- Pushes a valve ball off its seat when the stem below it rises. Works in abrasive paint.
- Datum: the flat on the stem where the pin stands. The stem has a 2.5 mm reamed hole there, 7.5 mm deep with a 0.2 mm lead-in.
- Ball: 8 mm tungsten carbide, its lowest point 9.1 mm above the datum when shut.
- The pin reaches it through a seat with a 5.5 mm bore. Paint flows through the same bore and needs at least 12 mm² beside the pin. The stem is not guided, so allow for some sideways wander.
- At rest the pin must clear the ball by 0.3 mm or more. The stem then rises 1.7 mm and must lift the ball at least 1 mm.
- Push: 50 N.
- One per regulator, 2,000 a year.

The load is trivial for the body, 50 N on 9.6 mm² or 5 MPa. It is not trivial at the tip, where the 8 mm ball touches the flat at a point: the peak pressure there is about 2.5 GPa (Hertz). 420 hardened to about 50 HRC only just begins to yield at that, and the mark is too shallow to matter to the lift; soft steel would dent. That and wear against carbide in pigment decide the material: 420 stainless, turned, hardened and ground.

Length is fixed from both sides. At 8.7 mm above the datum, the tip clears the ball by 0.4 mm at rest and lifts it 1.3 mm at full travel.

The 3.5 mm body leaves 14 mm² of the bore open, and 1 mm all round for wander. The foot is thinner, so that a shoulder lands on the stem and sets the height without measuring. It is 0.02 mm larger than its hole for the press fit, and 6 mm long, so it stops 1.5 mm short of the bottom. Both ends are chamfered; the foot's chamfer starts it in the hole.

The model, in CadQuery:

```python
"""Pin."""

import cadquery as cq

BREAK = 0.3  # broken edges
PIN_D, PIN_L, PIN_FOOT_D, PIN_FOOT_L, PIN_TIGHT = 3.5, 8.7, 2.5, 6, 0.02  # hardened and ground


def section(points):
    """Half the section of a shape turned about Z, from (diameter, z) points."""
    return cq.Workplane("XZ").polyline([(d / 2, z) for d, z in points]).close()


PIN_PROFILE = [(PIN_FOOT_D - BREAK, -PIN_FOOT_L), (PIN_FOOT_D + PIN_TIGHT, 2 * BREAK - PIN_FOOT_L), (PIN_FOOT_D + PIN_TIGHT, 0),
               (PIN_D, 0), (PIN_D, PIN_L - BREAK), (PIN_D - 2 * BREAK, PIN_L)]

result = section([(0, -PIN_FOOT_L), *PIN_PROFILE, (0, PIN_L)]).revolve(360, (0, 0, 0), (0, 1, 0))
```
